This piece closes the rear of a telescope's wooden barrel and holds the collar in which the sliding tube runs. Measure from the barrel's end face, rearward positive.

- Barrel: a step 56.5 mm in diameter runs from −18 to 0, bored 47 mm. The full barrel is 59.5 mm, and a 1 mm covering over barrel and step must end against this piece.
- Three 2 mm countersunk wood screws, heads 4 mm, sit at −14, equally spaced.
- Collar: thread M44 × 0.5 from 1 to 8, a locating land of 44.34 mm from 26 to 31, and a 48 mm rim that seats at 31. Ahead of the thread it is 43.3 mm in diameter and passes through.
- Loads: a 200 N rearward pull through the collar, or 50 N sideways acting at 131.
- Outdoors in salt air; visible; 200 a year.

One turning in free-cutting C360 brass does the whole job. The neck, locating bore and thread are cut in one chucking, so the collar stands true to the neck.

An 18 mm sleeve, bored 56.8 mm, goes over the barrel's step and is glued and screwed. Outside it is 59.5 mm, level with the barrel, so the covering runs over it and hides the screws. The covering ends against a 63 mm disc, 1.2 mm thick, which stands 0.75 mm above it.

The neck is 46 mm across and 31 mm long. The thread lies at its root, from 0 to 7, with 1 mm of wall behind it. From 7 to the end the bore is 44.4 mm and guides the collar's land.

The disc is the weak place. The knock gives 50 × 131 = 6,550 N·mm, about 4 N per mm round the neck. Over 5.4 mm to the sleeve that makes about 90 MPa. A 3 mm fillet at the neck's root shortens that arm.

CAD program (CadQuery, mm):

```python
"""Rear flange. Caps the barrel and carries the neck. z = 0 at the barrel's end."""

import math

import cadquery as cq

FLANGE_AT = 384
NECK_END = 415
SLIP = 0.3
THREAD_L = 6
EDGE = 0.2
NECK_M = 44
BARREL_D = 59.5
FLANGE_D = 63
FLANGE_T = 1.2
NECK_D = 46
NECK_R = 3
STEP_D = 56.5
STEP_L = 18
SCREW_L = 6
SCREW_HEAD = 4
SCREW_HOLE = 2.2
SCREW_IN = 14
SCREWS = 3
NECK_L = NECK_END - FLANGE_AT
RIM_R = 0.4
COLLAR_L = 30
LOCATE_D = 44.4


def boss(d, start, length):
    return cq.Workplane("XY", origin=(0, 0, start)).circle(d / 2).extrude(length)


def corner(body, d, z):
    """The circular edge of diameter d at z."""
    return body.edges("%CIRCLE").filter(lambda e: abs(2 * e.radius() - d) + abs(e.Center().z - z) < 1e-4)


def screw_places(z):
    """Round the barrel, each with its z pointing outward."""
    places = []
    for k in range(SCREWS):
        a = 2 * math.pi * k / SCREWS
        x, y = math.cos(a), math.sin(a)
        places.append(cq.Plane((BARREL_D / 2 * x, BARREL_D / 2 * y, z), (0, 0, -1), (x, y, 0)))
    return places


body = (
    boss(BARREL_D, 0, -STEP_L)
    .union(boss(FLANGE_D, 0, FLANGE_T))
    .union(boss(NECK_D, 0, NECK_L))
)
body = corner(body, FLANGE_D, FLANGE_T).fillet(RIM_R)
body = corner(body, NECK_D, FLANGE_T).fillet(NECK_R)
body = (
    body.cut(boss(STEP_D + SLIP, 0, -STEP_L))
    .cut(boss(NECK_M, 0, NECK_L))
    .cut(boss(LOCATE_D, NECK_L, THREAD_L - COLLAR_L))
)
body = corner(body, LOCATE_D, NECK_L).chamfer(EDGE)
for place in screw_places(-SCREW_IN):
    body = body.copyWorkplane(cq.Workplane(place)).cskHole(SCREW_HOLE, SCREW_HEAD, 90, SCREW_L)

result = body
```
